A robot's forearm turns in a crossed roller bearing in front of its reducer. This part lies between the reducer and the forearm's flange. It holds the bearing's inner ring from behind and centres the reducer's output.

From the reducer's face, in mm:
- Reducer output: pilot 34 outside, 4 high; eight M4 threads on a 46 circle. Its screws come through from the front.
- Forearm flange: flat face at 10, with eight M5 threads on a 57 circle, turned 22.5° from the M4.
- Bearing inner ring: bore 70, rear face at 5, with a 0.5 shim behind it.
- The M5 screws go in from the reducer's side, before the reducer is there, and nothing may stand above that face.
- Peak load: 74 N m of twist, and 270 N m of bending through the bearing.
- Quantity: 1,200 a year.

With only 10 mm between reducer and flange, this is a stepped ring. It is 78 mm across for the first 4.5 mm, which makes the shoulder behind shim and bearing, then 70 mm to enter the ring. Because it seats on the flange metal to metal, the shim alone sets how hard the bearing is nipped.

The M5 heads must vanish, so they lie in counterbores 5.5 mm deep. That leaves 4.5 mm under each head. The bending pulls each screw by up to 4 × 270 / (8 × 0.057) = 2.4 kN, and I choose C45 steel for that thin floor.

Spigot and 34 mm bore are turned in one chucking: any error between them would push the reducer's output off the bearing's axis. Plain holes on the 46 mm circle let the M4 screws through to the reducer.

The model, in build123d:

```python
"""Roll clamp."""

import math
from functools import cache
from typing import NamedTuple
from build123d import *

LEAD_IN = 0.5
SEAL_LEAD_IN, SEAL_SLOPE = 1, 30  # the cone over which an O-ring or a seal enters its bore
PUSH = 0.01  # off a journal (g6), or on a seat (G7)
SHIM_T = 0.5
PITCH, FINE_PITCH = {3: 0.5, 4: 0.7, 5: 0.8, 6: 1, 8: 1.25, 10: 1.5, 12: 1.75, 14: 2, 16: 2}, 1.5
TAP_DRILL = {3: 2.5, 4: 3.3, 5: 4.2, 6: 5, 8: 6.8, 10: 8.5, 12: 10.2, 16: 14}
CLEAR = {3: 3.4, 4: 4.5, 5: 5.5, 6: 6.6, 8: 9, 10: 11, 14: 15, 16: 18}
HEAD = {3: 5.5, 4: 7, 5: 8.5, 6: 10, 8: 13, 10: 16, 14: 21, 16: 24}  # ISO 4762
WAYS = {"+X": Vector(1, 0, 0), "-X": Vector(-1, 0, 0), "+Y": Vector(0, 1, 0), "-Y": Vector(0, -1, 0), "+Z": Vector(0, 0, 1), "-Z": Vector(0, 0, -1)}
UNIT_OUT = 19
UNIT_OUT_PCD = 46
UNIT_PILOT = 34
ROLL_BEARING = (70, 100, 13)
BLOCK_FRONT = 142
UNIT_X = 105


class Cut(NamedTuple):
    """Machined features of one kind, entered at the spots from the side named by way."""
    name: str
    kind: str  # face, pocket, bore, counterbore, drill, tap or ream
    way: object
    spots: list
    size: object  # a diameter or thread, or length, width and corner radius
    depth: float = 0
    over: float = 0  # metal above the spot that goes too
    rough: float = 0  # the hole that is there before
    fit: bool = False  # a seat, with a lead-in
    sealed: bool = False  # a seat that an O-ring or a seal enters
    island: float = 0  # a pilot that is left standing
    through: bool = False
    fine: bool = False  # the thread of a gland or plug
    pointed: bool = False  # a passage that ends in the drill's point

    @property
    def pitch(self):
        return FINE_PITCH if self.fine else PITCH[self.size]

    @property
    def mouth(self):
        """The lead-in's width, and its angle to the axis."""
        return (SEAL_LEAD_IN, SEAL_SLOPE) if self.sealed else (LEAD_IN, 45)

    @property
    def core(self):
        return self.size - FINE_PITCH if self.fine else TAP_DRILL[self.size]


def toward(way):
    return WAYS[way] if isinstance(way, str) else Vector(way).normalized()


def facing(way, spot=(0, 0, 0)):
    """The plane at a spot whose normal points along way."""
    z = toward(way)
    x = Vector(0, 1, 0) if abs(z.X) > 0.99 else Vector(1, 0, 0)
    return Plane(origin=spot, x_dir=x - z * x.dot(z), z_dir=z)


def at(spot, way="+Z", turn=0):
    return facing(way, spot).location * Rot(0, 0, turn)


def spread(way, centre, offsets):
    return [facing(way, centre).from_local_coords(p) for p in offsets]


def ring(way, centre, pcd, count, start=0):
    return spread(way, centre, [polar(pcd / 2, start + 360 * k / count) for k in range(count)])


def polar(radius, angle, centre=(0, 0)):
    return centre[0] + radius * math.cos(math.radians(angle)), centre[1] + radius * math.sin(math.radians(angle))


def outline(*corners):
    """A face from corners (x, y) or (x, y, radius)."""
    area = sum(a[0] * b[1] - a[1] * b[0] for a, b in zip(corners, corners[1:] + corners[:1]))
    with BuildSketch() as sketch:
        Polygon(*[c[:2] for c in corners[::1 if area > 0 else -1]], align=None)
        for corner in corners:
            if len(corner) > 2:
                fillet(sketch.vertices().sort_by_distance((*corner[:2], 0))[0], corner[2])
    return sketch.face()


def oblong(x0, x1, y0, y1, radius=0):
    return outline(*[(x, y, radius) if radius else (x, y) for x, y in ((x0, y0), (x1, y0), (x1, y1), (x0, y1))])


def disc(diameter, centre=(0, 0)):
    return Pos(*centre) * Face(Wire.make_circle(diameter / 2))


def turned(*profile):
    """A solid of revolution about z from corners (radius, z)."""
    with BuildPart() as part:
        revolve(Plane.XZ * outline(*profile), Axis.Z)
    return part.part


def drill_depth(cut):
    """How deep the tap drill goes at its full diameter."""
    return cut.depth + (0 if cut.through else 2.5 * cut.pitch)


def cutter(cut):
    """The room that one feature takes, along z from its spot."""
    if isinstance(cut.size, tuple):
        length, width, radius = cut.size
        return Solid.extrude(Pos(0, 0, -cut.depth) * oblong(-length / 2, length / 2, -width / 2, width / 2, radius), (0, 0, cut.depth + cut.over))
    r, inner, low, top = cut.size / 2, cut.island / 2, -cut.depth, cut.over + 0.01
    if cut.kind == "tap" and not cut.through:
        core, end = cut.core / 2, -drill_depth(cut)
        return turned((0, top), (r, top), (r, low), (core, low), (core, end), (0, end - 0.6 * core))
    if cut.pointed:
        return turned((0, top), (r, top), (r, low), (0, low - 0.6 * r))
    if cut.fit:
        width, slope = cut.mouth
        seat = [(r + width, 0), (r, -width / math.tan(math.radians(slope))), (r, low), (inner, low)]
        return turned((inner, top), (r + width, top), *seat) if cut.over else turned((inner, 0), *seat)
    return turned((inner, top), (r, top), (r, low), (inner, low))


def machine(cuts):
    """Cuts the features out of the part that is being built."""
    for cut in cuts:
        tool = cutter(cut)
        with Locations(*[at(spot, cut.way) for spot in cut.spots]):
            add(tool, mode=Mode.SUBTRACT)


class Round(NamedTuple):
    """A turned piece along z from 0: its steps outside and inside, each (diameter, end) or (diameter, diameter, end) for a cone."""
    outside: list
    inside: list
    cuts: list = []
    grooves: list = []  # in the bore: diameter, start, width


def contour(steps, sense):
    """The corners (radius, z) of a row of steps, with a lead-in on each edge that stands out; sense is 1 outside, -1 inside."""
    points, start = [], 0
    for k, (*sizes, end) in enumerate(steps):
        first, last = sizes[0] / 2, sizes[-1] / 2
        rises = first and (k == 0 or sense * (first - steps[k - 1][-2] / 2) > 2 * LEAD_IN)
        falls = last and (k == len(steps) - 1 or sense * (last - steps[k + 1][0] / 2) > 2 * LEAD_IN)
        points += [(first - sense * LEAD_IN, start), (first, start + LEAD_IN)] if rises else [(first, start)]
        points += [(last, end - LEAD_IN), (last - sense * LEAD_IN, end)] if falls else [(last, end)]
        start = end
    return list(dict.fromkeys(points))


def round_piece(shape):
    with BuildPart() as part:
        revolve(Plane.XZ * outline(*contour(shape.outside, 1), *contour(shape.inside, -1)[::-1]), Axis.Z)
        for d, start, width in shape.grooves:
            extrude(Plane.XY.offset(start) * disc(d), width, mode=Mode.SUBTRACT)
        machine(shape.cuts)
    return part.part


def bolt_holes(way, z, pcd, count, screw, depth, start=0, sunk=0):
    spots = ring(way, (0, 0, z), pcd, count, start)
    holes = Cut(f"M{screw} holes", "drill", way, spots, CLEAR[screw], depth)
    return [holes, Cut(f"M{screw} counterbores", "counterbore", way, spots, HEAD[screw] + 1, sunk)] if sunk else [holes]


ROLL_FACE = UNIT_X + UNIT_OUT
ROLL_BEARING_X = BLOCK_FRONT - ROLL_BEARING[2]
ROLL_CLAMP_T = 10
ROLL_CLAMP_PCD = 57
ROLL_SHOULDER = 78
ROLL_CLAMP = Round([(ROLL_SHOULDER, ROLL_BEARING_X - SHIM_T - ROLL_FACE), (ROLL_BEARING[0] - PUSH, ROLL_CLAMP_T)], [(UNIT_PILOT, ROLL_CLAMP_T)],
                   bolt_holes("-Z", 0, UNIT_OUT_PCD, 8, 4, ROLL_CLAMP_T) + bolt_holes("-Z", 0, ROLL_CLAMP_PCD, 8, 5, ROLL_CLAMP_T, 22.5, sunk=5.5))


@cache
def make_roll_clamp():
    return round_piece(ROLL_CLAMP)


result = make_roll_clamp()
```
